In the elbow of a vacuum robot arm, one shaft carries a gear and two swinging links. Heights run from the gear's underside.

- Gear: 6.37 mm bore from 0 to 15.5 mm. It must be fast on the shaft. In a jam its teeth push sideways with 155 N at height 1.75.
- First link: a pair of ball bearings with 6.35 mm bore, in a housing from 29 to 41 mm.
- Second link: the same pair, from 42 to 54 mm.
- Shims of about 1 mm lie under each housing and are peeled to level the arm. They are 6.4 mm inside and 9 mm outside.
- A wave spring, 2 mm high when fitted, lies above the second link and preloads all four bearings with 55 N. The inner rings must slide on the shaft.
- Vacuum, with greased bearings; no plating that could flake.
- One to a robot, 300 robots a year.

Bending decides the material. The tooth force acts 30 mm below the first bearing's middle: 155 × 30 = 4.6 N m, or about 185 MPa in a 6.35 mm shaft. Hardened 420 stainless carries that easily, needs no plating, and gives the sliding rings a surface that they won't score.

The shaft is turned and hardened, and both journals are then ground in one holding, so gear and links share an axis. The journals are 6.345 mm, 5 µm under the bearings' bore, so the spring can move the rings.

Between them a 7.9 mm collar runs from 15.5 to 28 mm. The gear is clamped against its lower end, and the first shim rests on its upper end. The shaft starts 0.5 mm above the gear's underside, so a washer there presses on the gear and not on the shaft. At the top it ends level with the fitted spring, so a washer screwed solid sets the preload. Both ends are tapped M3.

A grinding wheel can't leave a sharp corner where a journal meets the collar. The first shim has only 0.03 mm of room round the journal, so it would ride on the corner's radius and not rest on the collar. Each journal therefore has a relief groove beside the collar, 0.5 mm wide and 0.1 mm deep. The grooving tool leaves corners of 0.1 mm radius, which end level with the journal and so clear the shim. Bending at the upper groove is 155 × 26.5 = 4.1 N m, or about 180 MPa in the 6.145 mm left. The corner there raises that about 2.5 times, to 450 MPa; hardened 420 yields only above 1000 MPa.

The part in build123d (millimetres):

```python
"""Idler shaft. Its lower end is at z = 0, 0.5 above the gear's underside. Sizes named _H count from 5.5 below that underside."""

from collections import namedtuple
from math import radians, tan
from build123d import *

Turned = namedtuple("Turned", "start outside inside grooves edge leads", defaults=((), (), 0.3, ()))
PITCH = {2.5: 0.45, 3: 0.5, 4: 0.7, 5: 0.8}
SHIM_T = 1
PIVOT_BEARING = (6.35, 15.875, 4.98, 9.3, 13)  # FR4
PIN_D = PIVOT_BEARING[0]
HEAD_H = 23.5
PILOT_DEPTH = 2
BASE_H, HOUSING_T = -0.5, 12  # every pivot has a pair of bearings in a housing this thick
PIVOT_SPRING_L = 2
JOURNAL_D = PIN_D - 0.005
IDLER_H = BASE_H + HOUSING_T + SHIM_T
IDLER_T = 8
DRIVING_H = HEAD_H - PILOT_DEPTH
ELBOW_H = DRIVING_H + HOUSING_T + SHIM_T
DISC_H = ELBOW_H + HOUSING_T + SHIM_T
HALF_W = 3.5
GEAR_H = IDLER_H - 2 * HALF_W
IDLER_GEAR_L = 2 * HALF_W + IDLER_T + 0.5
END_GAP, END_THREAD = 0.5, 7  # the idler shaft stops short of its lower cap washer, which clamps the gear
RELIEF_W, RELIEF_DEPTH = 0.5, 0.1  # room for the grinding wheel's edge beside the collar; corners of 0.1 radius, drawn sharp
IDLER_SHAFT = Turned(GEAR_H + END_GAP, [(JOURNAL_D, GEAR_H + IDLER_GEAR_L), (7.9, ELBOW_H - SHIM_T),
                                        (JOURNAL_D, DISC_H + HOUSING_T + PIVOT_SPRING_L)],
                     grooves=[(JOURNAL_D - 2 * RELIEF_DEPTH, z, RELIEF_W) for z in (GEAR_H + IDLER_GEAR_L - RELIEF_W, ELBOW_H - SHIM_T)])
HEAD = (Align.CENTER, Align.CENTER, Align.MAX)


def on(z, points=((0, 0),)):
    """Places on a face that looks up."""
    return [Pos(*p, z) for p in points]


def under(z, points=((0, 0),)):
    """Places on a face that looks down."""
    return [Pos(*p, z) * Rot(180, 0, 0) for p in points]


def half_section(blank):
    """Corners (radius, z) of a turned blank's outside and inside, both from its start to its end, with the edges broken."""
    sides = []
    for steps, way in ((blank.outside, 1), (blank.inside, -1)):
        points, z = [], blank.start
        for k, (d, end) in enumerate(steps):
            for place, other, along in ((z, k - 1, 1), (end, k + 1, -1)):
                rise = way * (d - steps[other][0]) / 2 if 0 <= other < len(steps) else 1
                c = blank.edge * (rise > blank.edge + 0.25 and end - z > 0.9)
                lead = sum(up + way * (d - across) / 2 for across, where, up in blank.leads if where == place and abs(d - across) < 0.5)
                c, long = (lead, lead / tan(radians(20))) if lead else (c, c)
                corner = [(d / 2 - way * c, place - blank.start), (d / 2, place - blank.start + along * long)]
                points += corner[::along] if c else corner[:1]
            z = end
        sides.append(points)
    return sides[0], sides[1] or [(0, 0), (0, sides[0][-1][1])]


def diameter_at(blank, z, inside=False):
    return next(d for d, end in (blank.inside if inside else blank.outside) if z < end)


def is_inner(blank, groove):
    d, z, _ = groove
    return bool(blank.inside) and abs(d - diameter_at(blank, z, True)) < abs(d - diameter_at(blank, z))


def turn(blank):
    outside, inside = half_section(blank)
    with BuildSketch(Plane.XZ) as section:
        Polygon(*outside, *inside[::-1], align=None)
        for groove in blank.grooves:
            d, z, w = groove
            with Locations((d / 2, z - blank.start)):
                Rectangle(d / 4, w, align=(Align.MAX if is_inner(blank, groove) else Align.MIN, Align.MIN), mode=Mode.SUBTRACT)
    revolve(section.sketch, Axis.Z)


def drill(places, d, depth):
    with Locations(*places):
        Cylinder(d / 2, depth, align=HEAD, mode=Mode.SUBTRACT)


def tap(places, d, depth, through=False):
    drill(places, d, depth)
    if not through:
        drill(places, round(d - PITCH[d], 2), depth + 3 * PITCH[d])


with BuildPart() as part:
    turn(IDLER_SHAFT)
    tap(under(0) + on(IDLER_SHAFT.outside[-1][1] - IDLER_SHAFT.start), 3, END_THREAD)

result = part.part
```
